This is the outlet half of a welded photoresist filter capsule; it also carries the filter element. Heights run from the joint plane toward the outlet, which points down in use.

- Outlet: male 1/2-14 NPT, tip at 69 mm.
- Element: a spigot, 20.4 mm outside and 14.3 mm bore, is butt welded at 32 mm. Its 58 mm disc lies at 24.5 to 27.5 mm and must be centred. The 57 mm cage is above it.
- Upper shell: 63.6 mm bore, widening to 65.8 mm over the last 3.8 mm before the joint; flat weld land from 65.8 to 75 mm diameter. Each butt-weld face melts back 0.5 mm. Keep flash away from the resist.
- Drain cap, 27 mm off axis: M10 × 1, rim at 50.5 mm, thread bottom at 59.5 mm. Its 4.6 mm needle has a 90° point with its apex at 45.6 mm. A 4.5 × 1.5 O-ring lies against a shoulder at 52.5 mm, on the joint's side.

The welder must press the shell toward the joint and stop it turning. Pressure is 5.2 bar at up to 50 °C, in resist and PGMEA. We need 50,000 a year, with nothing wetted but clean plastic.

Natural PP suits the solvents and welds to itself. Injection moulding between two splits forms both threads, and the bore is drafted 0.5° for the mould's core.

The hub rises to 32 mm with a 3 mm wide face that matches the spigot, so the filtrate passes no step. Sixteen ribs stiffen the 4.4 mm crown and run down the wall, where they centre the disc with about 0.35 mm a side. They stop short of the hub so that dregs can run around it. The crown slopes to its lowest point at the drain.

At the joint, a 1 mm tongue stands 3 mm proud, its tip just under 0.2 mm a side smaller than the upper bore. It slides into that bore only as the faces melt down, and screens a flash trap cut behind it. The weld land outside the trap is 4.6 mm wide.

Four wedge lugs end in a ledge 11 mm from the joint, on which the welder presses. The drain's 6.9 mm gland squeezes the O-ring 23% on the needle.

The model, in FreeCAD:

```python
"""Lower shell. VENT in the names stands for the drain."""

import math
import FreeCAD as App
import Part
from FreeCAD import Vector

JOINT_Z = 69  # from the weld plane to the outlet's tip
DRAFT = 0.5  # degrees, in the shells
SLEEVE_DRAFT = 0.6  # degrees, in the port and on the arches
CUP_DRAFT = 1  # degrees, on the hub and in the drain's bore and gland
SHORT_DRAFT = 2  # degrees, on tongue, trap, lugs, well and channel
PLAY = 0.25  # a side, where one moulding locates or clears another
MELT = 0.5  # stock on each face of a butt weld; the faces are drawn as they first touch, with room to close up
BODY_R = 34.75
BORE_R = 31.8  # of the upper shell, at the weld plane
CROWN_WALL, KNUCKLE_R = 4.4, 8
CROWN_R = 320  # its summit lies on the drain's axis, so that dregs gather there
SHOULDER_R = 12
SUMMIT_TO_TIP = 19.5
BAND_R, BAND_LAND, BAND_H, BAND_BLEND = 37.5, 2.5 + MELT, 5 + MELT, 2  # each shell carries half of the band
TONGUE_W, TONGUE_H, TONGUE_PLAY = 1, 3, 0.1  # masked from the heater, it pilots the shells and screens the weld
TRAP_W = 1.2
TRAP_DEPTH = 3.3
TRAP_BLEND = 0.3
LUGS, LUG_W, LUG_R, LUG_TOP = 4, 5, 38, 11  # on each shell
ARCHES, ARCH_W, ARCH_DROP, ARCH_R = 16, 2.8, 14, 10  # ribs carry the crown, and reach so far under its summit
GUIDE_L, RAMP_L = 4, 10  # the arches run on down the wall, where they centre the element
GUTTER_R, TOE_L = 11.8, 6  # they end short of the hub, so that air and dregs pass round it
HUB_R, HUB_BLEND = 10.2, 0.8  # the port runs on inside as the hub
SEAT_DEPTH = 32  # weld plane to the lower hub, which carries the element
PORT_D = 21.34
PORT_THREAD = 17
PORT_TAPER, PORT_TAPER_L = 1 / 16, 10  # on the diameter, over the whole thread; it passes PORT_D 10 from the tip
PORT_CHAMFER, NECK_D, NECK_BLEND = 1.3, 22.5, 2.5
PORT_BORE = 13.5
VENT_X = 27
BOSS_D, BOSS_H = 13.5, 0.5
STUB_D = 10
STUB_H = 8.5
STUB_BLEND = 0.5
GLAND_D, GLAND_H, SEAL_L = 6.9, 2.2, 2.8  # parallel as far as the O-ring slides
WELL_D, VENT_BORE = 5.6, 2
CHANNEL_L, CHANNEL_W, CHANNEL_DEPTH = 4, 3, 0.3  # leads the last dregs through the knuckle to the bore
CAP_GAP = 0.5
LEAD_IN = 0.4
STEM_Z = 2
NEEDLE_D = 4.6
NEEDLE_Z = -2.6
ENTRY_L = 1.5
END_R = 29
LOWER_L = JOINT_Z
STUB_TO_TIP = SUMMIT_TO_TIP - BOSS_H - STUB_H
RIM_TO_TIP = SUMMIT_TO_TIP - BOSS_H - CAP_GAP
TONGUE_R = BORE_R - TONGUE_PLAY
CUP_BORE_R = TONGUE_R - TONGUE_W
WELD_R = TONGUE_R + TRAP_W  # the weld runs from here to the band's outside
AXIS = Vector(0, 0, 1)


def lean(height, angle=SHORT_DRAFT):
    return height * math.tan(math.radians(angle))


def port_d(back):
    """The taper thread's major diameter, so far back from the tip."""
    return PORT_D - (PORT_TAPER_L - back) * PORT_TAPER


def turned(profile, corner=None, radius=0):
    """Revolve (radius, z) points about z, with one corner rounded if given."""
    points = [Vector(x, 0, z) for x, z in profile]
    if corner is None:
        wire = Part.makePolygon(points + points[:1])
    else:
        p = points[corner]
        u = (points[corner - 1] - p).normalize()
        v = (points[corner + 1] - p).normalize()
        half = u.getAngle(v) / 2
        start = p + u * (radius / math.tan(half))
        end = p + v * (radius / math.tan(half))
        middle = p + (u + v).normalize() * (radius / math.sin(half) - radius)
        sides = Part.makePolygon([end] + points[corner + 1:] + points[:corner] + [start])
        wire = Part.Wire([Part.Arc(start, middle, end).toShape()] + sides.Edges)
    return Part.Face(wire).revolve(Vector(0, 0, 0), AXIS, 360)


def dome(radius, summit, shoulder, draft=0):
    """A barrel under a crown that rises toward the drain."""
    height = summit + 1
    if draft:
        barrel = Part.makeCone(radius, radius - lean(height, draft), height)
    else:
        barrel = Part.makeCylinder(radius, height)
    # the ball's poles lie along y, clear of the crown
    ball = Part.makeSphere(CROWN_R, Vector(-VENT_X, 0, summit - CROWN_R), Vector(0, 1, 0))
    body = barrel.common(ball)
    return body.makeFillet(shoulder, [e for e in body.Edges if e.BoundBox.ZMin > 1])


def ring(inner, outer, z, height):
    """A drafted ring wall with its root at z; a negative height hangs down."""
    side = lean(abs(height))
    return turned([(inner, z), (outer, z), (outer - side, z + height), (inner + side, z + height)])


def arches(summit):
    """Radial ribs that run under the crown, round the knuckle and down the barrel."""
    edge, guide_r = summit - ARCH_DROP, END_R + PLAY
    foot = edge - ARCH_R - GUIDE_L
    bottom = foot - RAMP_L
    top_w = ARCH_W / 2
    bottom_w = top_w - lean(summit - bottom, SLEEVE_DRAFT)
    section = Part.makePolygon([
        Vector(HUB_R, -top_w, summit), Vector(HUB_R, top_w, summit),
        Vector(HUB_R, bottom_w, bottom), Vector(HUB_R, -bottom_w, bottom),
        Vector(HUB_R, -top_w, summit)])
    rib = Part.Face(section).extrude(Vector(BODY_R - HUB_R, 0, 0))
    ribs = [rib.rotated(Vector(0, 0, 0), AXIS, (i + 0.5) * 360 / ARCHES) for i in range(ARCHES)]
    envelope = turned([
        (GUTTER_R, summit), (GUTTER_R, summit - CROWN_WALL), (GUTTER_R + TOE_L, edge), (guide_r, edge),
        (guide_r + lean(edge - foot, DRAFT), foot), (BORE_R, bottom), (BORE_R, summit)], 3, ARCH_R)
    return envelope.common(Part.makeCompound(ribs))


def slot(radius, z):
    """The channel's outline, from the drain's axis inward."""
    x1, x2 = -VENT_X, -VENT_X + CHANNEL_L
    a, b = Vector(x1, -radius, z), Vector(x2, -radius, z)
    c, d = Vector(x2, radius, z), Vector(x1, radius, z)
    return Part.Wire([
        Part.LineSegment(a, b).toShape(),
        Part.Arc(b, Vector(x2 + radius, 0, z), c).toShape(),
        Part.LineSegment(c, d).toShape(),
        Part.Arc(d, Vector(x1 - radius, 0, z), a).toShape()])


def shell(tip, bore_r, hub_face):
    """The shell without trap and tongue: weld plane on z = 0, outlet up, drain toward -x."""
    summit, stub_top, rim = tip - SUMMIT_TO_TIP, tip - STUB_TO_TIP, tip - RIM_TO_TIP
    root, neck_top, nose_r = summit - SHOULDER_R, tip - PORT_THREAD, port_d(PORT_CHAMFER) / 2
    ledge, apex = rim + STEM_Z - GLAND_H, rim + NEEDLE_Z - NEEDLE_D / 2

    room = dome(bore_r, summit - CROWN_WALL, KNUCKLE_R, DRAFT)
    hub_l = summit - hub_face
    room = room.cut(Part.makeCone(HUB_R, HUB_R + lean(hub_l, CUP_DRAFT), hub_l, Vector(0, 0, hub_face)))
    hub_root = [e for e in room.Edges
                if all(v.Z > hub_face + 1 and math.hypot(v.X, v.Y) < GUTTER_R for v in e.Vertexes)]
    room = room.makeFillet(HUB_BLEND, hub_root)
    room = room.cut(arches(summit))

    cup = dome(BODY_R, summit, SHOULDER_R)
    band = turned([(0, 0), (BAND_R, 0), (BAND_R, BAND_LAND), (BODY_R, BAND_H), (0, BAND_H)], 2, BAND_BLEND)
    cup = cup.fuse(band).removeSplitter()

    # port
    port = turned([
        (0, root), (NECK_D / 2, root), (NECK_D / 2, neck_top), (port_d(PORT_THREAD) / 2, neck_top),
        (nose_r, tip - PORT_CHAMFER), (nose_r - PORT_CHAMFER, tip), (0, tip)])
    cup = cup.fuse(port).removeSplitter()
    neck_root = [e for e in cup.Edges
                 if all(abs(math.hypot(v.X, v.Y) - NECK_D / 2) < 0.01 and v.Z < summit for v in e.Vertexes)]
    cup = cup.makeFillet(NECK_BLEND, neck_root)

    # wedge lugs, by which the welder holds the shell
    y = -LUG_W / 2
    lug = Part.Face(Part.makePolygon([
        Vector(WELD_R, y, BAND_LAND), Vector(BODY_R, y, BAND_LAND), Vector(LUG_R, y, LUG_TOP),
        Vector(WELD_R, y, LUG_TOP + lean(LUG_R - WELD_R)), Vector(WELD_R, y, BAND_LAND)]))
    lug = lug.extrude(Vector(0, LUG_W, 0))
    cup = cup.multiFuse([lug.rotated(Vector(0, 0, 0), AXIS, i * 360 / LUGS) for i in range(LUGS)])
    cup = cup.removeSplitter()

    # drain boss and stub
    boss_top = summit + BOSS_H
    boss = Part.makeCylinder(BOSS_D / 2, BOSS_H + SHOULDER_R, Vector(-VENT_X, 0, root))
    stub = Part.makeCylinder(STUB_D / 2, STUB_H, Vector(-VENT_X, 0, boss_top))
    cup = cup.fuse(boss).removeSplitter()
    cup = cup.fuse(stub).removeSplitter()
    stub_root = [e for e in cup.Edges
                 if isinstance(e.Curve, Part.Circle)
                 and abs(e.Curve.Radius - STUB_D / 2) < 0.01
                 and abs(e.Curve.Center.z - boss_top) < 0.01]
    cup = cup.makeFillet(STUB_BLEND, stub_root)

    cup = cup.cut(room)
    bore_l = tip - hub_face
    cup = cup.cut(Part.makeCone(PORT_BORE / 2 + lean(bore_l, SLEEVE_DRAFT), PORT_BORE / 2, bore_l,
                                Vector(0, 0, hub_face)))

    # drain bore, seat, well and gland
    vent = turned([
        (0, root), (VENT_BORE / 2 + lean(apex - root, CUP_DRAFT), root),
        (VENT_BORE / 2, apex + VENT_BORE / 2), (WELL_D / 2, apex + WELL_D / 2),
        (WELL_D / 2 + lean(ledge - apex), ledge), (GLAND_D / 2, ledge), (GLAND_D / 2, ledge + SEAL_L),
        (GLAND_D / 2 + lean(stub_top - ENTRY_L - ledge - SEAL_L, CUP_DRAFT), stub_top - ENTRY_L),
        (GLAND_D / 2 + LEAD_IN, stub_top), (0, stub_top)])
    cup = cup.cut(vent.translated(Vector(-VENT_X, 0, 0)))

    channel_h = SHOULDER_R - CROWN_WALL + CHANNEL_DEPTH
    channel = Part.makeLoft([
        slot(CHANNEL_W / 2, root),
        slot(CHANNEL_W / 2 - lean(channel_h), root + channel_h)], True, True)
    return cup.cut(channel)


lower = shell(LOWER_L, CUP_BORE_R, SEAT_DEPTH)

# trap: a quarter ellipse against a drafted wall, with a blend between them at the top
corner = Vector(TONGUE_R, 0, 0)
slope = math.radians(SHORT_DRAFT)
off_wall = Vector(math.cos(slope), 0, -math.sin(slope))
low, high = 0, math.pi / 2
for _ in range(50):  # find where the blend touches the ellipse
    t = (low + high) / 2
    outward = Vector(TRAP_DEPTH * math.sin(t), 0, TRAP_W * math.cos(t)).normalize()
    centre = Vector(TRAP_W * math.sin(t), 0, TRAP_DEPTH * math.cos(t)) - outward * TRAP_BLEND
    if centre.dot(off_wall) < TRAP_BLEND:
        low = t
    else:
        high = t
centre = corner + centre
wall_end = centre - off_wall * TRAP_BLEND
blend_top = centre + (outward - off_wall).normalize() * TRAP_BLEND
blend_end = centre + outward * TRAP_BLEND
outer_end = corner + Vector(TRAP_W, 0, 0)
ellipse = Part.Ellipse(corner + Vector(0, 0, TRAP_DEPTH), outer_end, corner)
trap = Part.Wire([
    Part.LineSegment(corner, wall_end).toShape(),
    Part.Arc(wall_end, blend_top, blend_end).toShape(),
    Part.ArcOfEllipse(ellipse, t, math.pi / 2).toShape(),
    Part.LineSegment(outer_end, corner).toShape()])
lower = lower.cut(Part.Face(trap).revolve(Vector(0, 0, 0), AXIS, 360))

lower = lower.fuse(ring(CUP_BORE_R, TONGUE_R, 0, -TONGUE_H))  # it slides on into the upper bore as the lands melt down

result = lower
Part.show(result)
```
